Where a turbopump's drag stages end and its blades begin, one ring must join two sizes of stator. Heights are from the top of the drag stator, on which the ring rests.

Below: two loose half stators, 7.5 mm thick and 112.94 mm across, to be held together. Under them is another ring's centring land, also 112.94 mm, 1.8 mm high. Above: a 0.6 mm sheet stator, 105.1 mm across, with its underside at 5.05 mm. The next ring's skirt, 105.5 mm inside and 107.9 outside, reaches down to 3.55 mm. Rotor blades, 100 mm across, spin inside between 0.85 and 4.25 mm. The housing's bore is 117 mm.

Vent air, 0.1 l/s, must get from behind the ring to those blades. The stack is pressed with up to 1,850 N. High vacuum; 1,500 a year.

I turn it from 6061 tube, with both seats and both centring diameters in one chucking, since the whole blade stack above stands on it.

A skirt of 113 mm bore comes down 9 mm: past the 7.5 mm halves, which it holds together, and 1.5 mm over the land below, which centres it. Stopping 0.3 mm short of that land's foot makes sure the load goes through the stators. With a 1.2 mm wall the skirt is 115.4 mm outside, 0.8 mm clear of the housing.

On top, a 105.44 mm land centres the next ring's skirt. The 101.2 mm bore leaves the blades 0.6 mm.

Two notches, 4 mm wide and 2.8 deep, cross the top. They go lower than the next skirt reaches, so 1.3 mm stays open beneath it: 10 mm² in all, ample for the vent air.

The part in build123d (millimetres):

```python
"""End ring. Two notches empty the room behind the rings, and let the vent air in at the last blade row."""

from build123d import *

BODY_D = 145
EDGE = 0.3
ROTOR_Z = 176
BLADE_GAP = 0.8
ROWS = [  # root diameter, height, angle at the tip, blades, gap below
    (56, 4, 40, 36, 7),
    (54, 4, 40, 36, 7),
    (54, 3.4, 30, 36, 4.4),
    (62, 3.4, 20, 32, 4.4),
    (62, 3.4, 20, 32, 4.4),
    (72, 3.4, 16, 30, 4.4),
    (72, 3.4, 16, 30, 4.4),
    (82, 3.4, 16, 30, 0.6)]
ROW_TOPS = [sum(row[1] + row[4] for row in ROWS[:i]) for i in range(len(ROWS) + 1)]
DISCS = 3
DISC_T = 3
DRAG_PITCH = 11
DRAG_GAP = 0.25
ROTOR_L = ROW_TOPS[-1] + DISCS * DRAG_PITCH
STATOR_ZS = [ROTOR_Z - top + BLADE_GAP for top in ROW_TOPS[-2:0:-1]]  # from the lowest up
DRAG_SPACER = DISC_T + 2 * DRAG_GAP
SPIRAL_T = DRAG_PITCH - DRAG_SPACER
STACK_Z = ROTOR_Z - ROTOR_L + DISC_T + DRAG_GAP
SPIRAL_ZS = [STACK_Z + SPIRAL_T / 2 + i * DRAG_PITCH for i in range(DISCS)]
END_RING = STATOR_ZS[0] - SPIRAL_ZS[-1] - SPIRAL_T / 2
SPACER_BORE = 101.2
NEST_D = 105.5
DRAG_NEST_D = 113
SKIRT_WALL = 1.2
NEST_L = 1.5
LAND_H = 1.8
NEST_PLAY = 0.06
NOTCH_W, NOTCH_DEPTH = 4, 2.8
DOWN = (Align.CENTER, Align.CENTER, Align.MAX)


def half_section(*corners):
    """The face that is revolved about z. A corner is (diameter, z) or (diameter, z, chamfer)."""
    points, outline = [Vector(c[0] / 2, 0, c[1]) for c in corners], []
    for i, (corner, p) in enumerate(zip(corners, points)):
        neighbours = points[i - 1], points[(i + 1) % len(points)]
        outline += [p + (q - p).normalized() * corner[2] for q in neighbours] if corner[2:] else [p]
    return Face(Wire.make_polygon(outline))


def land(outside, nest, inside, z):
    """Corners of the raised seat that carries a stator's rim and centres the ring above, going inward."""
    return [(outside, z - LAND_H, EDGE), (nest - NEST_PLAY, z - LAND_H), (nest - NEST_PLAY, z), (inside, z)]


def skirt(inside, nest, rim):
    """Corners of a ring's underside, over a stator's rim of that thickness, going outward."""
    return [(inside, 0), (nest, 0), (nest, -rim - NEST_L, EDGE), (nest + 2 * SKIRT_WALL, -rim - NEST_L, EDGE)]


with BuildPart() as ring:
    revolve(half_section(*skirt(SPACER_BORE, DRAG_NEST_D, SPIRAL_T), *land(DRAG_NEST_D + 2 * SKIRT_WALL, NEST_D, SPACER_BORE, END_RING)), Axis.Z)
    with Locations((0, 0, END_RING)):
        Box(BODY_D, NOTCH_W, NOTCH_DEPTH, align=DOWN, mode=Mode.SUBTRACT)

result = ring.part
```
